Between a door's vertical hinge and its horizontal arm, this piece joins the hinge's clamp ring to the arm's clamp. Measured from the hinge axis, the steel ring is 34 mm in outside diameter and 34 mm high; the arm clamp's flat steel back faces it at 23 mm, upright, 32 mm tall and 18 mm wide between its rounded edges. A hand on the door twists the joint with 7.3 N m about the line from hinge to arm, the door hangs on it with 35 N, and five pieces a year are used indoors.

A channel does both jobs: its back lies flat on the arm's clamp, and its two cheeks cradle the ring. It is laser-cut from 1.5 mm DC01, formed, welded to its neighbours and then zinc-plated. This steel folds tightly and welds without trouble.

The cheeks are cut to the ring's 17 mm radius. The deepest point lies 23 − 17 = 6 mm from the back, and since the bend ends at 3 mm, 3 mm of straight cheek remains below it. At 12 mm high the cheeks hold the ring over a width of 26 mm; with a length of 32 mm, 3 mm of edge is left at each end.

The channel is 24 mm wide, which leaves an 18 mm flat between its bends, the same as on the arm's clamp. Crossed back to back, the bends form four grooves for 18 mm seams. With a 1.2 mm throat, about 9 mm from the centre, they take the twist at 7,300/(4 × 18 × 1.2 × 9) = 9 MPa.

The part in CadQuery (millimetres):

```python
"""Hinge saddle: its back lies on z = 0, and the upright hinge axis runs along y at z = 23."""

import cadquery as cq

HINGE_BUSH_D = 31
BAND_T = 1.5
SADDLE_L, SADDLE_W, SADDLE_H, SADDLE_SEAT = 32, 24, 12, 6


def saddle_rise(d):
    return SADDLE_SEAT + BAND_T + d / 2


d = HINGE_BUSH_D

# The sheet is bent with an inside radius of one thickness.
inside = (
    cq.Workplane("XY", origin=(0, 0, BAND_T))
    .box(SADDLE_L, SADDLE_W - 2 * BAND_T, SADDLE_H, centered=(True, True, False))
    .edges("|X and <Z")
    .fillet(BAND_T)
)
bore = (
    cq.Workplane("XZ", origin=(0, 0, saddle_rise(d)))
    .circle(d / 2 + BAND_T)
    .extrude(SADDLE_W / 2, both=True)
)
channel = (
    cq.Workplane("XY")
    .box(SADDLE_L, SADDLE_W, SADDLE_H, centered=(True, True, False))
    .edges("|X and <Z")
    .fillet(2 * BAND_T)
    .cut(inside)
    .cut(bore)
)

result = channel
```
